This shaft carries one wheel of a survey rover in wet, salty gravel, and leads a 1.5 mm signal wire from the wheel to a slip ring inside the hull. From its inner end it takes a coupling (bore 25, 0 to 30 mm, key 8 x 7 x 25 centred at 15), the slip ring (bore 25, 42 to 75), two 25 x 15 bearings starting at 83 and 128, a seal of bore 32 at 146 to 153, and a wheel hub (bore 25, 165 to 232, key 8 x 7 x 40 centred at 191) held by a 4.5 mm pin at 236; the wire needs 5 mm holes for its seal and bush, and a silicone plug for a bore of 12.7, at 218 to 230, keeps the wet out of the shaft. At worst the wheel, centred at 213, brings 490 N down, 343 N sideways at 200 mm radius and 80 N m, and 80 shafts are needed a year.

The wire has to pass under two bearings and a seal, so the shaft must be hollow. Stainless 304 tube, 38.1 mm with a 12.7 mm wall, brings the bore with it and resists the wet, but 304 pits in salt, first in the crevices at seal and hub. So the tube is 316 of the same size, which stands salt better and has the same proof stress. The outside is turned on centres, and the bearing and seal seats are ground.

One 32 mm collar, from 143 to 165 mm, does three jobs: the outer bearing stops against it, the seal runs on it and the hub butts against its far end. A circlip groove at 83 mm holds the inner bearing. The wire enters through the collar at 159 and leaves at 35.5, between coupling and slip ring. The seal slides on from the hub's end, so its lip crosses the hole at 159, whose edge would cut it if it were left sharp. So that edge is rounded by 0.5 mm, and is polished before the seal goes on.

The weakest section is the hub's keyway, with 2.15 mm of wall under it. There 490 x 42 + 343 x 200 = 89 N m, over about 1,110 mm³, gives 80 MPa. The 80 N m of torque adds some 32 MPa of shear, which makes about 97 MPa together, against some 205 MPa proof.

The model, in build123d:

```python
"""Axle. z = 0 is its inner end. Constants that end in _AT, _FROM or _TO are measured from the middle of the rover, 271 further in."""

import math
from build123d import *

BEARING_BORE = 25
BEARING_WIDTH = 15
BEARING_SPAN = 45
OUTER_BEARING_AT = 399
INNER_BEARING_AT = OUTER_BEARING_AT - BEARING_SPAN
SHOULDER_AT = OUTER_BEARING_AT + BEARING_WIDTH
SEAL_BORE = 32
AXLE_FROM, AXLE_TO, AXLE_BORE = 271, 516, 12.7  # the bore of stainless 316 tube 1 1/2" x 1/2" wall
AXLE_CLIP_GROOVE = 23.9
AXLE_CLIP_WIDTH = 1.3
LEAD_HOLE = 5
LEAD_ROUND = 0.5  # on the edge of the collar's hole, which the seal's lip crosses; polished
LEAD_ANGLE = 180
LEAD_IN_AT = 430
LEAD_OUT_AT = 306.5
HUB_KEY = (8, 7, 40, 4)
AXLE_KEY = (8, 7, 25, 4)
HUB_KEY_AT = 462
AXLE_KEY_AT = 286
KEY_ANGLE = 45
HUB_FROM = 436
HUB_TO = 503
LINCH_PIN_AT = HUB_TO + 4.3


def polar(radius, angle):
    return radius * math.cos(math.radians(angle)), radius * math.sin(math.radians(angle))


def contour(steps, start, edge, way):
    """(r, z) along cylinders (diameter, end) that follow each other, with their edges chamfered. way: 1 outside, -1 in a bore."""
    points = []
    for k, (d, end) in enumerate(steps):
        r = d / 2
        for z, into, other in ((start, 1, k - 1), (end, -1, k + 1)):
            step = way * (r - steps[other][0] / 2) if 0 <= other < len(steps) else math.inf
            size = min(edge, round(step, 3)) if step > 0.2 else 0
            points += [(r - way * size, z), (r, z + into * size)][::into] if size else [(r, z)]
        start = end
    return list(dict.fromkeys((round(r, 3), round(z, 3)) for r, z in points))


def turned(outer, inner):
    """The half section to revolve about z."""
    with BuildSketch(Plane.XZ) as section:
        with BuildLine():
            Polyline(*outer, *(inner or [(0, outer[0][1]), (0, outer[-1][1])])[::-1], close=True)
        make_face()
    return section.sketch


def pierce(points, d, plane=Plane.XY, depth=30):
    """Round holes through the piece that is being built, to both sides of the plane."""
    with BuildPart(mode=Mode.PRIVATE) as holes:
        with Locations(*[plane.location * Pos(x, y) for x, y in points]):
            Cylinder(d / 2, 2 * depth)
    return holes.part


def rod(d, low, high):
    return Solid.make_cylinder(d / 2, high - low, Plane.XY.offset(low))


def keyway(key, shaft, at):
    """A key's seat, milled into a shaft along z."""
    width, height, length, depth = key
    plane = Plane((*polar(shaft / 2 - depth, KEY_ANGLE), at), (0, 0, 1), (*polar(1, KEY_ANGLE), 0))
    with BuildPart(mode=Mode.PRIVATE) as seat:
        with BuildSketch(plane):
            SlotOverall(length, width)
        extrude(amount=height)
    return seat.part


AXLE_LENGTH = AXLE_TO - AXLE_FROM
SEAT, SLIDING = BEARING_BORE + 0.01, BEARING_BORE - 0.04  # k6 under the bearings, f7 in the hub
AXLE_CLIP_SEAT = [INNER_BEARING_AT - AXLE_FROM - AXLE_CLIP_WIDTH, INNER_BEARING_AT - AXLE_FROM]
AXLE_PROFILE = ([(d / 2, station - AXLE_FROM) for d, station in (
    (SLIDING - 1.6, AXLE_FROM), (SLIDING, AXLE_FROM + 0.8), (SLIDING, INNER_BEARING_AT - AXLE_CLIP_WIDTH), (SEAT, INNER_BEARING_AT), (SEAT, SHOULDER_AT), (SEAL_BORE - 0.4, SHOULDER_AT), (SEAL_BORE, SHOULDER_AT + 0.2),
    (SEAL_BORE, HUB_FROM - 2), (SEAL_BORE - 2, HUB_FROM), (SLIDING, HUB_FROM), (SLIDING, AXLE_TO - 0.8), (SLIDING - 1.6, AXLE_TO))], contour([(AXLE_BORE, AXLE_LENGTH)], 0, 0.8, -1))

with BuildPart() as axle:
    revolve(turned(*AXLE_PROFILE), Axis.Z)
    add(rod(SEAL_BORE, *AXLE_CLIP_SEAT) - rod(AXLE_CLIP_GROOVE, *AXLE_CLIP_SEAT), mode=Mode.SUBTRACT)
    add([keyway(HUB_KEY, BEARING_BORE, HUB_KEY_AT - AXLE_FROM), keyway(AXLE_KEY, BEARING_BORE, AXLE_KEY_AT - AXLE_FROM)], mode=Mode.SUBTRACT)
    add(Rot(0, 0, KEY_ANGLE) * pierce([(0, LINCH_PIN_AT - AXLE_FROM)], 5, Plane.YZ), mode=Mode.SUBTRACT)
    add(Rot(0, 0, LEAD_ANGLE) * pierce([(0, at - AXLE_FROM) for at in (LEAD_IN_AT, LEAD_OUT_AT)], LEAD_HOLE, Plane.YZ.offset(SEAL_BORE / 2), SEAL_BORE / 2), mode=Mode.SUBTRACT)
    mouth = Vector(*polar(SEAL_BORE / 2, LEAD_ANGLE), LEAD_IN_AT - AXLE_FROM)
    fillet(axle.edges().filter_by(lambda e: (e.bounding_box().center() - mouth).length < LEAD_HOLE / 2), LEAD_ROUND)

result = axle.part
```
